The steel stand under a granite measuring table has two long side rails. This member ties them together and carries the table's supports.

- It spans 997 mm between the inner faces of the side rails, which are steel, 100 mm high and 100 mm wide, with corners rounded to 10 mm. Its top is level with theirs.
- Round support bosses, 60 mm across, stand on the middle of its top, 148.5 mm from the left side rail and, in two of the three places, also 898.5 mm from it. One piece must suit all three places.
- Worst load: 20 kN straight down through the boss at 148.5 mm.
- The finished stand is painted and stands in an inspection room with some coolant mist.
- 360 a year.

Taken as simply supported, 20 kN at 148.5 mm from one end of 997 mm gives 20,000 × 148.5 × 848.5/997 = 2.5 kN m. Square tube of 100 × 100 × 5 has a section modulus of about 54 cm³, so it bends at 47 MPa. It also matches the side rails' height; at top and bottom the weld fills their rounded corners.

The harder-worked place is the top wall, where the load crosses 15 mm from the boss to each side wall. I reckon roughly 200 MPa there, against a yield of 235, so a load test has to confirm the 5 mm wall.

S235 welds without preheating. The tube is sawn square to 997 mm and needs only one hole. Welding closes both ends, so a 6 mm hole at mid-length in the underside lets the heated air out. There the hole stays clear of the bosses.

CAD program (FreeCAD, mm):

```python
"""Cross rail, drawn on end: its length runs up Z from the left side rail at z = 0, and its top faces +Y."""

import FreeCAD as App
import Part
from FreeCAD import Vector

BASE_W = 1200
SKIRT_T = 1.5
TUBE, TUBE_WALL, TUBE_R = 100, 5, 10  # frame
POST_XS = (SKIRT_T + TUBE / 2, BASE_W - SKIRT_T - TUBE / 2)


def rounded_bar(w, h, radius, length):
    bar = Part.makeBox(w, h, length, Vector(-w / 2, -h / 2, 0))
    corners = [e for e in bar.Edges if e.BoundBox.ZLength > length / 2]
    return bar.makeFillet(radius, corners)


def square_tube(w, h, wall, radius, length):
    outer = rounded_bar(w, h, radius, length)
    inner = rounded_bar(w - 2 * wall, h - 2 * wall, radius - wall, length)
    return outer.cut(inner)


length = POST_XS[1] - POST_XS[0] - TUBE
tube = square_tube(TUBE, TUBE, TUBE_WALL, TUBE_R, length)
vent = Part.makeCylinder(6 / 2, TUBE_WALL, Vector(0, -TUBE / 2, length / 2), Vector(0, 1, 0))

result = tube.cut(vent)  # vents the welded tube
Part.show(result)
```
